Design the cap that ends the spring stack of a drone's arm hinge and steadies the free end of its pin. Zero is the pin's end face, level with the arm's outer face, and plus is outward.

1. The pin is 3.6 mm across, with two flats 2.6 mm apart that run out through its end. An M1.6 screw in its end has a head 3.2 mm across and 1.3 mm high.
2. A coil spring, 5.5 mm outside and 3.9 mm inside, presses outward with up to 36 N. Its seat must lie at −0.8 mm.
3. The arm's bore is 5.93 mm there, and the arm turns round the cap by up to 116°, in grease.
4. A plastic shell with a 5.1 mm hole begins at +0.2 mm and is at least 2 mm deep. It must support the pin's end.
5. A hard landing pushes the arm sideways against the cap with 117 N.
6. The screw's head must not stand out of the cap.

We need 400,000 a year.

Everything here is round and short, with a hollow at each end and a web between. That suits cold heading: a slug is upset, both hollows are sunk and the web is pierced, with almost no waste at 400,000 a year. Stainless steel 304 is soft enough to form this way and doesn't rust.

The flange is 5.8 mm across and 0.8 mm high. Its underside seats the spring's whole wire, and its rim is the arm's outer bearing. A socket of 3.66 mm, 0.8 mm deep, fits over the pin, so the web lands on the pin's end and fixes the spring's height however hard the screw is tightened.

Outward, a 5 mm neck enters the shell. About 1.5 mm of it bears, so the landing load presses on the plastic with 117 / (5 × 1.5) = 16 MPa. The neck is hollow, 3.4 mm wide and 1.3 mm deep, and hides the screw's head. The web under the head is 0.7 mm thick.

The model, in CadQuery:

```python
"""Hinge washer."""

import cadquery as cq

M16 = 1.6
KNUCKLE_H = 10
PIN_D = 3.6
PIN_LONG = 10
WASHER_D = 5.8
WASHER_Z = 9.2
WASHER_WEB = 0.7
CUP_D = 5
CUP_Z = 12
CUP_BORE = 3.4


def washer_section(bore):
    """z = 0 is the spring's seat. A socket below sits over the pin's end; the neck above shrouds the screw's head."""
    pin, top, socket = PIN_LONG - WASHER_Z, CUP_Z - WASHER_Z, PIN_D / 2 + 0.03
    return [
        (bore / 2, pin),
        (socket, pin),
        (socket, 0),
        (WASHER_D / 2, 0),
        (WASHER_D / 2, KNUCKLE_H - WASHER_Z),
        (CUP_D / 2, KNUCKLE_H - WASHER_Z),
        (CUP_D / 2, top - 0.3),
        (CUP_D / 2 - 0.3, top),
        (CUP_BORE / 2, top),
        (CUP_BORE / 2, pin + WASHER_WEB),
        (bore / 2, pin + WASHER_WEB),
    ]


result = (
    cq.Workplane("XZ")
    .polyline(washer_section(M16 + 0.1))
    .close()
    .revolve(360, (0, 0, 0), (0, 1, 0))
)
```
